An aileron 804 mm long swings 20° each way about one straight pin, pushed in from the wing tip. The pin passes three forked lugs on the wing, at the aileron's middle and 387 mm either side, whose two cheeks are each 2 mm thick, 2.4 mm apart and reamed to 2.07 mm. In the middle fork it also passes the eye of the aileron's horn, 2 mm thick and bored to 2.05 mm. In the aileron it runs through drilled blocks with mouths coned 0.5 mm deep, which begin 4.5 mm either side of each lug's middle, and through plastic tubes between them, and it is glued into the block nearest the tip, which alone holds it endwise; the middle hinge carries up to 85 N when the servo stalls, the air may be damp, and 400 pins are needed a year.

The reamed lugs call for a 2 mm pin, which leaves 0.07 mm of play there and 0.05 mm in the horn's eye. Straightened stainless wire comes at that size and does not rust into the hinge, so the pin is simply cut to the aileron's 804 mm.

At the middle hinge the horn's eye loads the pin close between the cheeks. Even if the block carried it all instead, each side would take 43 N, over 2.8 mm from the middle of a cheek to the drilled bore: 43 × 2.8 / 0.785 = 153 MPa, under the steel's yield of about 205.

The real difficulty is threading it through three forks and the blocks from one end. Both ends have a 0.5 mm chamfer, which leaves a point 1 mm across. It finds the coned mouths, the horn's eye and the next cheek even when the long wire sags a little. With both ends alike, the pin can go in either way round.

The model, in CadQuery:

```python
"""Aileron hinge rod."""

import cadquery as cq

AILERON_SPAN = 804
AILERON_ROD = 2
ROD_POINT = 0.25

d = AILERON_ROD
length = AILERON_SPAN

rod = (
    cq.Workplane("XZ")
    .circle(d / 2)
    .extrude(length / 2, both=True)
    .faces("<Y or >Y")
    .edges()
    .chamfer(ROD_POINT * d)
)

result = rod
```
